In each oil case of a Roots pump a slinger throws oil about. We want some of it caught for two bearings, side by side at 116 mm centres. One design must suit both ends; the slinger, 140 across, sits on the right-hand shaft at each, seen from outside.

Heights are from the shaft line, depths outward from the bearing boss's face. The boss's flat top falls with its draft, from 56 at the root to 54.6 at the face. Two catch pockets open in it, each from 42 to 74 off the middle. Two M6 threads lie in the face at height 46, 9 either side of the middle. The slinger spins at depth 27. Bearing retainers, 106 across, stand out to 17.5. The case's roof is at 87.5.

The case is evacuated through a mouth 12 across, in the face at height 28, in the middle. Splash and drips must stay out of it, but air must pass. 600 a year.

Spray leaves the slinger upward and outward, so it needs a roof that sends it back to the boss. A hood 84 mm wide slopes down 20° as it runs out to a depth of 40, over the slinger. Its underside faces the boss and turns the oil that way.

The oil passes through a window 64 wide, cut through the hood's bend. Below the window the sheet stands 6.4 above the boss's top as a dam, and the oil runs along it to both sides. At 84 wide, the dam ends where the pockets begin.

The foot narrows to 30 between the retainers. From it a tongue, 15 wide, leans out 30° over the evacuation mouth: drips run off it, and air passes round it. Foot and tongue clear the retainers by about 1.5.

The scoop is symmetrical, since it feeds a pocket on each side, and it fits either end. One blank of 1.5 mm DC01, laser-cut and bent twice, gives all of this.

The part in CadQuery (millimetres):

```python
"""Oil scoop. Its hood turns the slinger's spray back onto the bearing boss; its foot dams that oil and leads it to both catch pockets.
Its tongue keeps splash and drips from the pump-out way's mouth."""

from math import cos, radians, sin
import cadquery as cq

CENTRES = 116
HALF = CENTRES / 2
SUMP_R = 89
CLEAR = {4: 4.5, 5: 5.5, 6: 6.6, 8: 9, 10: 11, 12: 13.5}
OIL_POCKET_W = 32
SCOOP_W, SCOOP_T, SCOOP_BEND, SCOOP_H, SCOOP_L, SCOOP_SLOPE = 2 * HALF - OIL_POCKET_W, 1.5, 2, 82, 38, 20
SCOOP_FOOT, SCOOP_KNEE, SCOOP_DAM, SCOOP_LEG, SCOOP_MOUTH = (15, 39), 53.5, 61, 10, 3
SCOOP_SCREWS = [(-9, 46), (9, 46)]
BAFFLE_AT, BAFFLE_W, BAFFLE_L, BAFFLE_SLOPE = 37, 15, 17, 30


def polar(r, angle, about=(0, 0)):
    return (about[0] + r * cos(radians(angle)), about[1] + r * sin(radians(angle)))


def bent_sheet(at, end, length, width):
    """A sheet from the foot's edge to a bend at y = at, which turns from -90 to the angle end, and on straight for length."""
    centre = (at, SCOOP_T + SCOOP_BEND)
    inner, outer = SCOOP_BEND, SCOOP_BEND + SCOOP_T
    halfway = (end - 90) / 2
    onward = end + 90 if end > -90 else end - 90
    return (
        cq.Workplane("YZ")
        .moveTo(SCOOP_FOOT[1], 0)
        .lineTo(at, 0)
        .threePointArc(polar(outer, halfway, centre), polar(outer, end, centre))
        .lineTo(*polar(length, onward, polar(outer, end, centre)))
        .lineTo(*polar(length, onward, polar(inner, end, centre)))
        .lineTo(*polar(inner, end, centre))
        .threePointArc(polar(inner, halfway, centre), (at, SCOOP_T))
        .lineTo(SCOOP_FOOT[1], SCOOP_T)
        .close()
        .extrude(width / 2, both=True)
    )


middle, half, window = SCOOP_BEND + SCOOP_T / 2, SCOOP_W / 2, SCOOP_W - 2 * SCOOP_LEG
part = bent_sheet(SCOOP_H, SCOOP_SLOPE, SCOOP_L, SCOOP_W)

hood = polar(middle, SCOOP_SLOPE, (SCOOP_H, SCOOP_T + SCOOP_BEND))
mouth = [polar(side * SCOOP_T, SCOOP_SLOPE, polar(SCOOP_MOUTH, 90 + SCOOP_SLOPE, hood)) for side in (1, -1)]
part = part.cut(
    cq.Workplane("YZ")
    .polyline([(SCOOP_DAM, -SCOOP_T), (SUMP_R, -SCOOP_T), *mouth, (SCOOP_DAM, 2 * SCOOP_T)])
    .close()
    .extrude(window / 2, both=True)
)

for side in (-1, 1):  # the foot stands between the retainers
    part = part.cut(
        cq.Workplane("XY")
        .polyline([(side * SCOOP_FOOT[0], SCOOP_FOOT[1]), (side * half, SCOOP_FOOT[1]), (side * half, SCOOP_KNEE)])
        .close()
        .extrude(SCOOP_T)
    )

part = part.union(bent_sheet(BAFFLE_AT, -90 - BAFFLE_SLOPE, BAFFLE_L, BAFFLE_W))
part = part.cut(cq.Workplane("XY").pushPoints(SCOOP_SCREWS).circle(CLEAR[6] / 2).extrude(SCOOP_T))

result = part
```
